A drone carries each 4 kg battery pack on a pair of parallel legs that lean 25° from upright, so that the pack lies back against them. The pack is 165 mm wide, 86 mm deep and 132 mm high. From the middle of its lower edge, measured along the legs, four flat clamp pads with M4 bolts sit at ±76 mm across, 24 and 118 mm up, and the bolts' heads stand 2.2 mm proud. Foam pads, 5 mm thick, go behind the pack at ±48 mm. Two 25 mm straps at ±45 mm run right round pack and tray. The pack presses down with up to 153 N, at full thrust without cargo. It is changed between flights, outdoors. Design the tray; 6,000 are needed yearly.

The straps hold the pack, so the tray only has to support and locate it. I fold it from one blank of 1.5 mm 5052-H32 sheet, which bends without cracking, and anodise it.

Along the legs the pack presses with 153 × cos 25° = 139 N, centred 49 mm in front of the back. At the shelf's bend, 163 mm wide, that gives 139 × 49 / 61 = 112 MPa, 58% of the sheet's yield of 193 MPa, even without help from the straps.

A lip in front and a tab at each end stand 20 mm high and locate the pack, with 0.5 mm of play at each end. The lip is only 44 mm wide, so that it fits between the straps, whose inner edges are 65 mm apart. Left square, the six free corners of lip and tabs and the two front corners of the shelf could cut a hand or the pack's skin when it is changed, so I round them to 5 mm in the blank. All edges are deburred before anodising, since the straps bend round the shelf's front edge and the back's top edge.

The back is 176 mm wide and takes the four bolts directly. Their heads sit behind the pack, in the 5 mm gap that the foam makes. A window of 50 × 80 mm lightens the back between the foam pads.

The model, in CadQuery:

```python
"""Battery tray. Back, shelf, front lip and two end tabs from one blank.

X runs across the legs, Y out from the plane of their axes, and Z up along them from the skid's axis.
The middle of the pack's lower edge, at its back, lies at (0, 18, 344).
"""

import cadquery as cq

CLEAR = {2.5: 2.9, 3: 3.4, 4: 4.5, 5: 5.5, 6: 6.6}  # clearance holes
LEG_X = 92
TIE_S = 394
TEE_L = 32
TEE_EAR = 16
PACK = (165, 86, 132)
PACK_S = 344
TRAY_T, TRAY_Y, TRAY_PAD_T, TRAY_HALF, TRAY_LIP, TRAY_TAB = 1.5, 11.5, 5, 88, 20, 44
TRAY_CORNER = 5  # free corners, where hands and the pack pass; all edges are deburred before anodising
TRAY_CLAMP_L = 20
TRAY_CLAMP_SS = (TIE_S - (TEE_L + TRAY_CLAMP_L) / 2, 462)
PACK_Y = TRAY_Y + TRAY_T + TRAY_PAD_T


def channel(plane, us, vs, t):
    """A bent U on that workplane, outside sizes; the web lies at vs[0], the inside radius is one thickness."""
    (u0, u1), (v0, v1) = us, vs
    return (
        plane.moveTo(u0, v1)
        .lineTo(u0, v0 + 2 * t)
        .tangentArcPoint((u0 + 2 * t, v0), relative=False)
        .lineTo(u1 - 2 * t, v0)
        .tangentArcPoint((u1, v0 + 2 * t), relative=False)
        .lineTo(u1, v1)
        .lineTo(u1 - t, v1)
        .lineTo(u1 - t, v0 + 2 * t)
        .tangentArcPoint((u1 - 2 * t, v0 + t), relative=False)
        .lineTo(u0 + 2 * t, v0 + t)
        .tangentArcPoint((u0 + t, v0 + 2 * t), relative=False)
        .lineTo(u0 + t, v1)
        .close()
    )


TRAY_FLOOR, TRAY_TOP = PACK_S - TRAY_T, PACK_S + PACK[2]
TRAY_FRONT, TRAY_END = PACK_Y + PACK[1] + TRAY_T, PACK[0] / 2 + 0.5 + TRAY_T  # outside of the lip and of the end tabs
TRAY_SHELF_HALF, TRAY_MIDDLE = TRAY_END - 2 * TRAY_T, PACK_Y + PACK[1] / 2
TRAY_SCREWS = [(side * (LEG_X - TEE_EAR), s) for s in TRAY_CLAMP_SS for side in (1, -1)]
FREE_CORNERS = [p for side in (1, -1) for p in (  # of the lip, the end tabs and the shelf's front, in the middle of the sheet
    (side * TRAY_TAB / 2, TRAY_FRONT - TRAY_T / 2, TRAY_FLOOR + TRAY_LIP),
    (side * (TRAY_END - TRAY_T / 2), TRAY_MIDDLE - TRAY_TAB / 2, TRAY_FLOOR + TRAY_LIP),
    (side * (TRAY_END - TRAY_T / 2), TRAY_MIDDLE + TRAY_TAB / 2, TRAY_FLOOR + TRAY_LIP),
    (side * TRAY_SHELF_HALF, TRAY_FRONT - 2 * TRAY_T, TRAY_FLOOR + TRAY_T / 2))]


def back_panel(width, bottom, top):
    """A plain rectangle of the back's sheet, centred on X."""
    return (
        cq.Workplane("XZ", origin=(0, TRAY_Y, 0))
        .center(0, (bottom + top) / 2)
        .rect(width, top - bottom)
        .extrude(-TRAY_T)
    )


def tray_back():
    """The back of a tray, in X and along the legs, with a wing on each side for the clamps."""
    wings = back_panel(2 * TRAY_HALF, TRAY_FLOOR + 6, TRAY_TOP).edges("|Y").fillet(4)
    middle = back_panel(2 * TRAY_SHELF_HALF, TRAY_FLOOR + 2 * TRAY_T, TRAY_TOP)
    screws = (
        cq.Workplane("XZ", origin=(0, TRAY_Y, 0))
        .pushPoints(TRAY_SCREWS)
        .circle(CLEAR[4] / 2)
        .extrude(-TRAY_T)
    )
    window_s = PACK_S + PACK[2] / 2
    window = back_panel(50, window_s - 40, window_s + 40).edges("|Y").fillet(10)
    return wings.union(middle).cut(screws).cut(window)


tray = channel(
    cq.Workplane("YZ"), (TRAY_Y, TRAY_FRONT), (TRAY_FLOOR, TRAY_FLOOR + TRAY_LIP), TRAY_T
).extrude(TRAY_SHELF_HALF, both=True)

beside_lip = (
    cq.Workplane("XY", origin=(0, 0, TRAY_FLOOR))
    .pushPoints([(side * (TRAY_TAB / 2 + TRAY_END) / 2, TRAY_FRONT - TRAY_T) for side in (1, -1)])
    .rect(TRAY_END - TRAY_TAB / 2, 2 * TRAY_T)
    .extrude(TRAY_TOP - TRAY_FLOOR)
)
end_tabs = channel(
    cq.Workplane("XZ", origin=(0, TRAY_MIDDLE, 0)),
    (-TRAY_END, TRAY_END), (TRAY_FLOOR, TRAY_FLOOR + TRAY_LIP), TRAY_T
).extrude(TRAY_TAB / 2, both=True)

tray = tray.cut(beside_lip).union(end_tabs).union(tray_back())
corners = [tray.edges(cq.selectors.NearestToPointSelector(p)).val() for p in FREE_CORNERS]
tray = tray.newObject(corners).fillet(TRAY_CORNER)

result = tray
```
